- Closes the tail housing of a spraying drone from below and carries its flow meter.
- Datum: x from the centre plane, y forward, z from the ground.
- Hangs from a sloping frame face on M4 screws at (±100, -218, 541) and (±70, -242, 538).
- Meets the upper cover at z 550, where that is ±172 wide and ends at y -352. Side screws of 2.9 mm at (±172, -328, 557).
- Flow meter: base 84 x 40, centred at (0, -306), underside at z 530.5, two M4 screws at x ±33. Hose ports point down at x ±16. A sensor lead comes up at (0, -274).
- Meter with valves: 0.44 kg, at 2 g in flight.
- Leg mounts occupy x beyond ±130 ahead of y -275.
- Sun, chemical spray, rinsing.
- 30,000 a year.

This is a shallow outdoor shell with little load: 0.44 kg at 2 g is about 9 N. I mould it in ASA, which keeps its strength in sunlight, with a 2.5 mm wall.

The floor lies at z 528 and the rim at 550, so the tray is only 22 mm deep and the meter is easy to reach before the cover goes on. The full width is kept only at the back. Further forward the tray narrows to ±120 and clears the leg mounts.

Four 12 mm posts rise to the sloping frame face and are cut to its angle. Each is hollow from below, so a short M4 x 10 screw reaches the frame and clamps only 3.2 mm of plastic.

Two tabs stand up inside the cover and take its side screws. Their pilot holes run sideways, across the mould's opening, so they are drilled afterwards in a jig, which saves two slides. Three 18 mm holes pass the two hose ports and the sensor lead.

CAD program (CadQuery, mm):

```python
"""Rear tray."""

import math
import cadquery as cq

BOTH = (1, -1)
HINGE_X = 229
HINGE_Y = -238
HINGE_Z = 590
FRAME_TILT = 10  # degrees that the frame leans back, which makes its underside slope
HINGE_CANT = 6.5
FRAME_BACK = -28
FRAME_HALF = 39.1
FRAME_KNEE = 120
FRAME_DRAFT = 0.8
TRAY_SCREWS = [(s * x, y) for s in BOTH for x, y in ((100, -218), (70, -242))]
SHELL_WALL, SHELL_R = 2.5, 9
REAR_SPLIT, REAR_FLOOR, REAR_FRONT = 550, 528, -206
REAR_FACETS = [((0, 0, 660), (0, 0, 1)), ((172, 0, REAR_SPLIT), (1, 0, 0.025)), ((0, -352, REAR_SPLIT), (0, -1, 0.04)), ((160, -352, REAR_SPLIT), (1, -1, 0.05)),
               ((172, 0, REAR_SPLIT - 4), (1, 0, -0.6)), ((0, -352, REAR_SPLIT - 4), (0, -1, -0.6)), ((160, -352, REAR_SPLIT - 4), (1, -1, -0.9)), ((0, 0, REAR_FLOOR), (0, 0, -1)), ((0, -180, 0), (0, 1, 0))]
REAR_TAB = (-328, 557)
FLOW_METER_Y = -306
FLOW_INLET_X = 16
WELL_FLOOR = 3.2


def tan(degrees):
    return math.tan(math.radians(degrees))


def turned(profile, places):
    """Revolves a profile of (radius, z) about the z of each place."""
    body = cq.Workplane("XZ").polyline(profile).close().revolve(360, (0, 0), (0, 1)).val()
    return cq.Workplane(obj=cq.Compound.makeCompound([body.moved(place) for place in places]))


def faceted(facets, radius):
    """A block, symmetric in x, trimmed by facets (a point, the outward normal), each moved inward by radius."""
    block = cq.Workplane("XY").box(2000, 2000, 2000)
    for point, normal in facets:
        for side in BOTH if normal[0] else (1,):
            outward = cq.Vector(side * normal[0], *normal[1:]).normalized()
            origin = cq.Vector(side * point[0], *point[1:]) - outward * radius
            block = block.cut(cq.Workplane(cq.Plane(origin=origin, normal=outward)).rect(5000, 5000).extrude(3000))
    return block.solids()


REAR_CORE = faceted(REAR_FACETS, SHELL_R)


def rear_body(inset):
    """The body with all edges rounded; inset gives the room inside a wall."""
    return REAR_CORE.shell(SHELL_R - inset).union(REAR_CORE)


# The lower face of the cross frame's middle, looking out
frame = cq.Location((0, HINGE_Y, HINGE_Z), (1, 0, 0), FRAME_TILT) * cq.Location((0, 0, 0), (0, 0, 1), 180)
frame_middle = (FRAME_KNEE - HINGE_X) * tan(HINGE_CANT)
flange = cq.Plane(
    frame * cq.Plane(origin=(0, FRAME_BACK, frame_middle - FRAME_HALF), xDir=(1, 0, 0), normal=(0, tan(FRAME_DRAFT), -1)).location
)

# Upright screw places on that face
well_places = [
    cq.Plane(
        origin=(x, y, flange.origin.z - (y - flange.origin.y) * flange.zDir.y / flange.zDir.z),
        xDir=(1, 0, 0),
        normal=(0, 0, -1),
    ).location
    for x, y in TRAY_SCREWS
]

# The tray's outline, which narrows on the way up
half = [(250, -400), (250, -314), (150, -314), (120, -290), (120, REAR_FRONT - 2)]
corners = half + [(-x, y) for x, y in reversed(half)]
outline = (
    cq.Sketch()
    .polygon(corners + corners[:1])
    .vertices(cq.selectors.BoxSelector((-121, -291, -1), (121, -200, 1)))
    .fillet(6)
    .reset()
    .vertices(cq.selectors.BoxSelector((-151, -315, -1), (151, -313, 1)))
    .fillet(4)
    .reset()
)
trim = cq.Workplane("XY", origin=(0, 0, 500)).placeSketch(outline).extrude(REAR_SPLIT - 500, taper=1)
tray = rear_body(0).cut(rear_body(SHELL_WALL)).intersect(trim)

# The posts and the holes down which screws reach the cross frame
posts = (
    turned([(0, -3), (6, -3), (6 + 73 * tan(0.9), 70), (0, 70)], well_places)
    .intersect(cq.Workplane(flange).rect(1000, 1000).extrude(100))
    .intersect(rear_body(SHELL_WALL / 2))
)
wells = turned([(0, -1.5), (2.2, -1.5), (2.3, WELL_FLOOR), (4.3, WELL_FLOOR), (5.3, 70), (0, 70)], well_places)
tray = tray.union(posts).cut(wells)

# Ribs of the tray that rise inside the cover and take its side screws
(px, _, pz), normal = REAR_FACETS[1]
y, z = REAR_TAB
x = px - (z - pz) * normal[2] / normal[0]
screw = cq.Plane(origin=(x, y, z), xDir=(0, 1, 0), normal=normal).location
seat = screw * cq.Location((0, 0, -SHELL_WALL))
outside = (
    cq.Workplane("XY", origin=(x, y, REAR_SPLIT))
    .rect(24, 10)
    .extrude(z + 6 - REAR_SPLIT)
    .intersect(cq.Workplane(cq.Plane(seat)).rect(100, 100).extrude(50))
)
tab = (
    cq.Workplane("XY", origin=(x, y, REAR_FLOOR))
    .rect(22, 7.2)
    .extrude(z + 5 - REAR_FLOOR, taper=0.6)
    .intersect(rear_body(SHELL_WALL - 0.1))
    .cut(outside)
)
tray = tray.union(tab).union(tab.mirror("YZ"))

# Screw holes and openings of the flow meter
flow_meter = cq.Workplane("XY", origin=(0, FLOW_METER_Y, REAR_FLOOR + SHELL_WALL + 1))
tray = tray.cut(flow_meter.pushPoints([(s * 33, 0) for s in BOTH]).circle(2.2).extrude(-5))
tray = tray.cut(flow_meter.pushPoints([(FLOW_INLET_X, 0), (-FLOW_INLET_X, 0), (0, 32)]).circle(9).extrude(-5))

# Pilot holes, each ending in the drill's point
r, depth = 2.3 / 2, 8
pilot = turned([(0, 0.5), (r, 0.5), (r, -depth), (0, -depth - 0.6 * r)], [seat])

result = tray.cut(pilot).cut(pilot.mirror("YZ"))
```
